We need the main member of a small robot's lifting boom, one a year, for indoor use.

Distances run from the boom's pivot axis:
- Rear end: cemented into a moulded PVC tee, socket 33.5 mm, from 44 in to a stop at 18. A locating plug, turned to fit the bore, goes in the same end.
- Front end: cemented into a PVC elbow, socket 33.5 mm, whose stop is at 388.
- The elbow carries 0.5 kg at 409.
- A 10 mm tail rod is lashed along the top from 64 to 172. When the winch stalls, the rod bends the boom at the tee's mouth with 20 N m.
- A 3 mm screw eye at 112, underneath, takes two strings that pull down with about 10 N together.

Cemented joints in PVC sockets call for PVC pipe, and the 33.5 mm sockets are made for the 33.4 mm standard size. It is sawn to 370 mm, the distance between the two stops.

The wall is 3.4 mm, the schedule 40 pipe that belongs to these fittings. Its section modulus is about 2190 mm³, so the stalled winch's 20 N m gives 9 MPa. The payload alone gives about 1 MPa. Strength is no issue, and the wall also has to hold a thread.

The only machining is one 2.4 mm pilot, 94 mm from the rear end, through the lower wall only. The screw eye cuts its own thread there. The upper wall, under the lashing, stays whole.

The part in FreeCAD (millimetres):

```python
"""Boom pipe. z = 0 is its rear end, 18 mm in front of the pivot axis; z runs forward and +x points down."""

import FreeCAD as App
import Part
from FreeCAD import Vector

PVC_PILOT_3 = 2.4
PIPE_D = 33.4
PIPE_WALL = 3.4
TEE = (41, 33.5, 44, 26, 26.5)
ELBOW_R = 21
TEE_STOP = TEE[2] - TEE[3]
ELBOW_X = 409
STRING_X = 112


def pipe(d, wall, length):
    outer = Part.makeCylinder(d / 2, length)
    bore = Part.makeCylinder(d / 2 - wall, length)
    return outer.cut(bore)


boom = pipe(PIPE_D, PIPE_WALL, ELBOW_X - ELBOW_R - TEE_STOP)
pilot = Part.makeCylinder(PVC_PILOT_3 / 2, PIPE_D, Vector(0, 0, STRING_X - TEE_STOP), Vector(1, 0, 0))
boom = boom.cut(pilot)

result = boom
Part.show(result)
```
